Design the case that carries one motor and its gears in a wheeled toy. Datum: the axle, y up, z outward from the motor's front face.

- Motor at (-9.5, 36.2): 20 across, 15 over flats facing ±x, 25 long, front boss 6 across. It goes in from behind with a 6 mm pinion on, without screws.
- Axle 2 mm, turning. A crank on it, at z = -2.3 to -0.3, has a throw of 1.5 and pushes a slider along x, which swings the toy's legs; the slider's fork takes up y = -4.8 to 12.6 there. Fixed 2 mm gear pins, 7.4 long, at (0, 11.5), (0, 22.5) and (0, 36.2).
- Gears up to 18.7 across, hubs from z = 2.2 to 7.2, end play 0.2 each way. Gate pips stand on some hubs' webs at 3.5 radius.
- A flat cover at z = 7.4 follows your outline and screws.
- Shell pockets at x = ±16, z = 2.7: 4.8 x 5.6, 1.3 deep, floor at y = -3.3, each with a 2.2 tapping screw from below.
- Battery box: behind z = -3, up to y = 24.4. A second motor lies behind, at x = 9.5.
- Room: x ±22, y -13 to 55, less a circuit board at y = 30 to 31.6, which reaches in to x = 19.5 on one side of the toy and to x = -19.5 on the other. Below y = -6.5 the opening in the shell's floor leaves only x ±10.4.

Axle torque reaches 89 mN m stalled. 200,000 a year.

One piece should hold motor, gears and feet, so that their distances come from one mould. Acetal suits it because the steel axle can run directly in a 2.15 mm hole.

The front is a tray with a 2 mm floor and walls of about 1.4 mm. Blind holes of 2.04 mm take the gear pins, and ring grooves 0.6 mm deep let the gate pips run free. The motor's boss sits in a 6.15 mm bore that also passes the pinion.

Behind is a cup 16 mm deep, whose flats keep the motor from turning. A springy arm runs on from its flat and hooks 0.7 mm behind the motor's end. About 1 mm thick and 9.2 mm long, it strains 1.5 x 1 x 0.7 / 9.2² = 1.2% as the motor goes in, which acetal stands.

Two feet drop 1.3 mm into the pockets. A stalled axle's torque loads them with only 89 / 32 = 2.8 N each. If held legs stall it through the crank, the push counts for more: 89 / 1.5 = 59 N at mid stroke, or about 30 N a foot along x. It acts at the pocket's floor, 5.4 mm below the middle of the web and rib that tie a foot to the tray. With their 17 mm² and section modulus of 17 mm³ that makes 30 / 17 + 30 x 5.4 / 17 = 11 MPa; acetal yields at about 60. But the push grows toward the ends of the stroke: 10° of crank short of them it is 59 / sin 10° = 340 N, and the feet would yield. Held legs may give before that, which is still open: stall the first mouldings there, and thicken the web if a foot bends.

CAD program (build123d, mm):

```python
"""Gear case. A tray for the gears, with the motor's cup and hook behind it.

The axle is the z axis and y is up. The motor's front face, the brief's z = 0, lies at z = 19.2 here.
"""

import math
from build123d import *

WALL = 1.5
THIN = 1.4
DRAFT = 0.6
PILOT_D = 1.75
BOSS_D = 4.6
PILOT_DEEP = 6.0
RUN_FINE = 0.15
SHAFT_D = 2.0
MODULE = 0.5
SHIFT = 0.3
SMALL_Z, IDLER_Z, FIRST_Z, SECOND_Z, FINAL_Z = 10, 28, 28, 34, 36
SECOND_AT = (0, MODULE * (SMALL_Z + FINAL_Z) / 2)
FIRST_AT = (0, SECOND_AT[1] + MODULE * (SMALL_Z + SECOND_Z) / 2)
IDLER_AT = (0, FIRST_AT[1] + MODULE * ((FIRST_Z + IDLER_Z) / 2 - 2 * SHIFT))
MOTOR_AT = (-MODULE * (SMALL_Z + IDLER_Z) / 2, IDLER_AT[1])
GEAR_PINS = [SECOND_AT, FIRST_AT, IDLER_AT]
GEAR_L = 5.0
CASE_AT = 19.2
CASE_T = 2.0
GEAR_PIN_L = 7.4
END_FLOAT = 0.2
GATE_R, GATE_GROOVE = 3.5, (2.0, 0.6)  # where a gear is gated on its web; width and depth of the groove for the gate's pip
GEARS_AT = CASE_AT + CASE_T + END_FLOAT
COVER_AT = GEARS_AT + GEAR_L + END_FLOAT
CASE_R, CASE_PLAN = 11.4, [(11.4, 14), (13.2, 23), (13.2, 48), (-19, 48), (-19, 24), (-11.4, 11)]
COVER_SCREWS = [(9.6, 29.3), (-10.6, 18.4)]
FOOT_X, FOOT_W, FOOT_Y, FOOT_SUNK = 16, 5.4, (-3.3, 5), 1.3
MOTOR_D = 20
MOTOR_FLATS = 15
MOTOR_L = 25
MOTOR_BOSS_D = 6
CUP_L = 16
BOSS_LEAD_IN = 0.4
HOOK_W, HOOK_BARB, HOOK_NOSE, HOOK_AT = 5, 0.7, 2.0, CASE_AT - MOTOR_L - END_FLOAT


def tan(degrees):
    return math.tan(math.radians(degrees))


def post(d, at, z0, z1, draft=DRAFT):
    """A round boss or hole from z0 to z1: d across at z1, and wider toward z0 by its draft."""
    plane, high = Plane((at[0], at[1], z0), z_dir=(0, 0, z1 - z0)), abs(z1 - z0)
    return Solid.make_cone(d / 2 + high * tan(draft), d / 2, high, plane) if draft else Solid.make_cylinder(d / 2, high, plane)


def pad(w, l, at, z0, z1, draft=DRAFT):
    """A rectangular pad or pocket from z0 to z1: w by l at z1, and wider toward z0 by its draft."""
    way, more = math.copysign(1, z1 - z0), abs(z1 - z0) * tan(draft)
    corner = Plane((at[0] - w / 2 - more, at[1] + way * (l / 2 + more), z0), x_dir=(1, 0, 0), z_dir=(0, -way, 0))
    return Solid.make_wedge(w + 2 * more, abs(z1 - z0), l + 2 * more, more, more, w + more, l + more, corner)


def pilot(at, mouth, bottom):
    """The cored hole for a tapping screw, true to size where the thread grips."""
    return post(PILOT_D - 2 * (abs(bottom - mouth) - 2.5) * tan(DRAFT), at, mouth, bottom)


def flatted(d, flats, plane):
    """A circle with two flats square to its x axis."""
    with BuildSketch(plane) as face:
        Circle(d / 2)
        Rectangle(flats, d + 1, mode=Mode.INTERSECT)
    return face.sketch


def case_plan(z, inset=0.0):
    with BuildSketch(Plane.XY.offset(z)) as plan:
        with BuildLine():
            Polyline((CASE_R, 0), *CASE_PLAN, (-CASE_R, 0))
            ThreePointArc((-CASE_R, 0), (0, -CASE_R), (CASE_R, 0))
        make_face()
        fillet(vertices().filter_by(lambda v: v.Y > 1), 5)
        if inset:
            offset(amount=-inset)
    return plan.sketch


def foot_hole(end, length=PILOT_DEEP + 1):
    """The pilot hole in a foot of the gear case, from its bottom outward."""
    return Solid.make_cylinder(PILOT_D / 2, length, Plane((end * FOOT_X, FOOT_Y[0] + PILOT_DEEP, CASE_AT + FOOT_W / 2), z_dir=(0, -1, 0)))


def hook_window():
    """The room that the mould's pin leaves between the tray's floor and the barb of the motor's hook."""
    return pad(2.5, HOOK_W + 0.4, (MOTOR_AT[0] - MOTOR_FLATS / 2 + 1, MOTOR_AT[1]), CASE_AT + CASE_T, HOOK_AT)


def motor_hook():
    """A springy arm that runs on from the cup's flat, and snaps behind the motor's end."""
    nose, inner = HOOK_AT - HOOK_NOSE, MOTOR_AT[0] - MOTOR_FLATS / 2 + HOOK_BARB
    thick = HOOK_BARB + WALL - (CASE_AT - nose) * tan(DRAFT)
    with BuildPart() as hook:
        add(pad(thick, HOOK_W, (inner - thick / 2, MOTOR_AT[1]), CASE_AT - CUP_L, nose))
        with BuildSketch(Plane.XZ.offset(-MOTOR_AT[1])):
            with Locations((inner, nose)):
                Polygon((-1, 0), (0.2, 0), (0.2, HOOK_NOSE), align=None)
        extrude(amount=HOOK_W, both=True, mode=Mode.SUBTRACT)
    return hook.part


def gate_groove(at, face, way):
    """The ring that the pip of a gear's gate runs in, round the land that its hub bears on."""
    wide, floor = GATE_GROOVE[0], face + way * GATE_GROOVE[1]
    return post(2 * GATE_R + wide, at, face, floor, 10) - post(2 * GATE_R - wide, at, floor, face, 10)


inside, hook = CASE_AT + CASE_T, motor_hook()
pin_seat = GEARS_AT + (GEAR_L - GEAR_PIN_L) / 2 - RUN_FINE
with BuildPart() as part:
    extrude(case_plan(CASE_AT), COVER_AT - CASE_AT, taper=DRAFT)
    extrude(case_plan(COVER_AT, THIN), inside - COVER_AT, taper=DRAFT, mode=Mode.SUBTRACT)
    add([post(BOSS_D, at, inside, COVER_AT) for at in COVER_SCREWS])
    for end in (1, -1):  # a foot, tied to the tray by a web and a rib
        tie, clear = end * (CASE_R + FOOT_X - 2.4) / 2, FOOT_Y[0] + FOOT_SUNK + 0.3
        add([pad(BOSS_D, FOOT_Y[1] - FOOT_Y[0] - 0.1, (end * FOOT_X, sum(FOOT_Y) / 2), CASE_AT, CASE_AT + FOOT_W),
             pad(4.6, FOOT_Y[1] - clear - 0.3, (tie, (FOOT_Y[1] + clear - 0.3) / 2), CASE_AT, inside),
             pad(4.2, THIN, (tie, FOOT_Y[1] - 1), CASE_AT, CASE_AT + FOOT_W - 0.4)])
    behind = Plane((*MOTOR_AT, CASE_AT), x_dir=(1, 0, 0), z_dir=(0, 0, -1))
    mouth = Plane((*MOTOR_AT, CASE_AT - CUP_L))
    extrude(flatted(MOTOR_D + 2 * WALL, MOTOR_FLATS + 2 * WALL, behind), CUP_L, taper=DRAFT)
    extrude(flatted(MOTOR_D + 0.6, MOTOR_FLATS + 0.6, mouth), CUP_L, taper=DRAFT, mode=Mode.SUBTRACT)
    add(hook)
    add([hook_window(), post(MOTOR_BOSS_D + RUN_FINE, MOTOR_AT, CASE_AT, CASE_AT + BOSS_LEAD_IN, 45)], mode=Mode.SUBTRACT)
    add([post(MOTOR_BOSS_D + RUN_FINE, MOTOR_AT, CASE_AT, inside, 0), post(SHAFT_D + RUN_FINE, (0, 0), CASE_AT, inside, 0), foot_hole(1),
         foot_hole(-1)], mode=Mode.SUBTRACT)
    add([post(SHAFT_D + 0.04, at, inside, pin_seat, 0) for at in GEAR_PINS] + [pilot(at, COVER_AT, COVER_AT - PILOT_DEEP) for at in COVER_SCREWS],
        mode=Mode.SUBTRACT)
    add([gate_groove(at, inside, -1) for at in ((0, 0), FIRST_AT, IDLER_AT)], mode=Mode.SUBTRACT)

result = part.part
```
